An equipment box, 268 mm wide, has its top edges bevelled 20 mm at 45°. The side walls bring their own bevels. Over the rear end the bevel is a separate part, so the flat end below can come off without disturbing it. Please design that part; 100 a year.

Heights are from the floor, lengths from the box's centre.
- The box's rear face is at 177 mm; its removable end stops at 814 mm height.
- The top plate's underside is at 835 mm, with M4 threads at 143 mm to the rear and ±60 mm across.
- The side walls' top flanges lie under the same plate and leave 168 mm between them. Their bevels end 169 mm from the centre at the bottom and 153 mm at the top.
- A sensor with an M12 threaded seat sits in the slope, 52 mm left of centre, and looks up at the load. It weighs 40 g.

There is no other load. Indoors, visible.

A strip of 2 mm aluminium with a single 45° bend does the job: one face is the bevel, the other a ledge that is screwed up under the top plate. It is laser-cut and bent, with no tool of its own.

The sloping face narrows from 264 mm at the bottom to 229 mm at the top, so its ends follow the mitre lines of the corners. The side walls' bevels stop 5 to 7 mm short of it, measured along the box, so a slot stays open at each corner; only longer bevels on the side walls would close it. The ledge is only 164 mm wide, because the side walls' flanges leave 168. Two 4.5 mm holes in it take the M4 screws from below, out of sight.

The sensor's hole is 12.2 mm and sits halfway up the slope. Its edge is then only about 6 mm from the bend, where bending could pull it out of round, so it is drilled after bending.

The model, in CadQuery:

```python
"""Rear brow. The origin is the middle of the slope's lower edge, on its inner face; x runs to the left, y up the slope, z into the box."""

import math
import cadquery as cq

BOX_W = 268
BOX_L = 354
BOX_BEVEL = 20
BOX_T = 2
BROW_LEDGE, BROW_SCREW = (164, 20), (60, 143)  # the bevel over each end is screwed under the top plate
SENSOR_X = -52
SENSOR_HOLE = 12.2
CLEAR = {3: 3.4, 4: 4.5, 5: 5.5, 6: 6.6, 8: 9, 12: 13}


def bend_radius(t):
    return t if t < 3 else 1.25 * t


BEVEL_SETBACK = (bend_radius(BOX_T) + BOX_T) * math.tan(math.radians(22.5))
BEVEL_LEG = BOX_BEVEL * math.sqrt(2) - 2 * BEVEL_SETBACK

# the slope, with the sensor's hole
low = BOX_W / 2 - BOX_T
high = low - BEVEL_LEG / math.sqrt(2)
slope = (
    cq.Workplane("XY")
    .polyline([(-low, 0), (low, 0), (high, BEVEL_LEG), (-high, BEVEL_LEG)])
    .close()
    .extrude(-BOX_T)
    .pushPoints([(-SENSOR_X, BEVEL_LEG / 2)])
    .hole(SENSOR_HOLE)
)

# the bend along the slope's upper edge
r = bend_radius(BOX_T)
bend = (
    cq.Workplane("XZ", origin=(0, BEVEL_LEG, 0))
    .center(0, -BOX_T / 2)
    .rect(BROW_LEDGE[0], BOX_T)
    .revolve(45, (0, r + BOX_T / 2, 0), (1, r + BOX_T / 2, 0))
)

# the ledge past the bend, with its screw holes
ledge_plane = cq.Plane(
    origin=(0, BEVEL_LEG + r * math.sin(math.radians(45)), r - r * math.cos(math.radians(45))),
    xDir=(1, 0, 0),
    normal=(0, -1, 1),
)
screw_y = BOX_L / 2 - BROW_SCREW[1] - BOX_BEVEL - BEVEL_SETBACK
ledge = (
    cq.Workplane(ledge_plane)
    .rect(*BROW_LEDGE, centered=(True, False))
    .extrude(-BOX_T)
    .edges("|(0,-1,1)")
    .edges(">Y")
    .fillet(3)
    .copyWorkplane(cq.Workplane(ledge_plane))
    .pushPoints([(k * BROW_SCREW[0], screw_y) for k in (1, -1)])
    .hole(CLEAR[4], 2 * BOX_T)
)

result = slope.union(bend).union(ledge)
```
